One M16 bolt clamps all three phases of a panelboard's feeder joint. This part backs the joint on the pan and holds the bolt. Datum: bolt axis, on the pan's front face.
- Fill the 12.7 mm between the pan and a moulded hub, 84 mm across with a 29.4 mm socket, and back the whole hub.
- The bolt comes from behind, through a 42 mm hole in the pan. Its head is 38 mm across, its neck 16 mm square and 4.6 mm long. It pulls 50 kN and mustn't turn at 160 N m.
- Two 7 mm holes in the pan, 34 mm either side along x, take M6 × 12 screws from behind. Through them the bolt is earthed.
- A live bar runs along y, 12.7 mm above this part. A 136 mm square insulating fin, 3 mm thick, lies midway between; keep 25.4 mm of air round its edge.
- 2,000 a year, for dry rooms.

The bolt's 50 kN arrives on a 38 mm head and leaves through an 84 mm hub, so this part works as a thick plate in bending. On each half, 25 kN acts about 10 mm further out at the hub than at the head. Across the square and both screw holes that gives 25,000 × 10 / (63 × 12.7² / 6) = 148 MPa, below the 235 at which S235 yields.

It is laser-cut from 12.7 mm plate, drilled, tapped and zinc plated, so that it conducts to the pan.

At 92 × 84 mm it backs the whole hub. Round the fin's edge the air path to the live bar is then 26.4 + 3 + 4.9 = 34 mm.

A 17 mm square hole holds the bolt's 16 mm neck against turning. The two M6 threads, 68 mm apart, lie under the hub, but the screws enter only about 8 mm and never touch it.

The part in FreeCAD (millimetres):

```python
"""Joint saddle. Backs the whole hub of the first insulator, and keeps the joint bolt from turning. Its two screws earth the bolt to the pan."""

import FreeCAD as App
import Part
from FreeCAD import Vector


def spaced(count, pitch, middle=0):
    """Evenly spaced places about a middle."""
    return [middle + pitch * (i - (count - 1) / 2) for i in range(count)]


GA12 = 2.66
PAN_Z = 18
PAN_TOP = PAN_Z + GA12
TAP_D = 6
BAR_T = 6.35
AIR_GAP = 25.4
BAR_PITCH = BAR_T + AIR_GAP
BAR_Z = [PAN_TOP + AIR_GAP + i * BAR_PITCH for i in range(3)]
HUB_T = BAR_PITCH - 3 * BAR_T
JOINT_FOOT = BAR_Z[0] - HUB_T
SADDLE_W, SADDLE_L, SADDLE_T, SADDLE_SQUARE, SADDLE_CORNER = 92, 84, JOINT_FOOT - PAN_TOP, 17, 12
SADDLE_SCREWS = [(x, 0) for x in spaced(2, pitch=68)]


saddle = Part.makeBox(SADDLE_W, SADDLE_L, SADDLE_T, Vector(-SADDLE_W / 2, -SADDLE_L / 2, 0))
corners = [e for e in saddle.Edges if e.BoundBox.ZLength > SADDLE_T / 2]
saddle = saddle.makeFillet(SADDLE_CORNER, corners)
saddle = saddle.cut(Part.makeBox(SADDLE_SQUARE, SADDLE_SQUARE, SADDLE_T,
                                 Vector(-SADDLE_SQUARE / 2, -SADDLE_SQUARE / 2, 0)))
for x, y in SADDLE_SCREWS:
    saddle = saddle.cut(Part.makeCylinder(TAP_D / 2, SADDLE_T, Vector(x, y, 0)))  # tapped M6

result = saddle
Part.show(result)
```
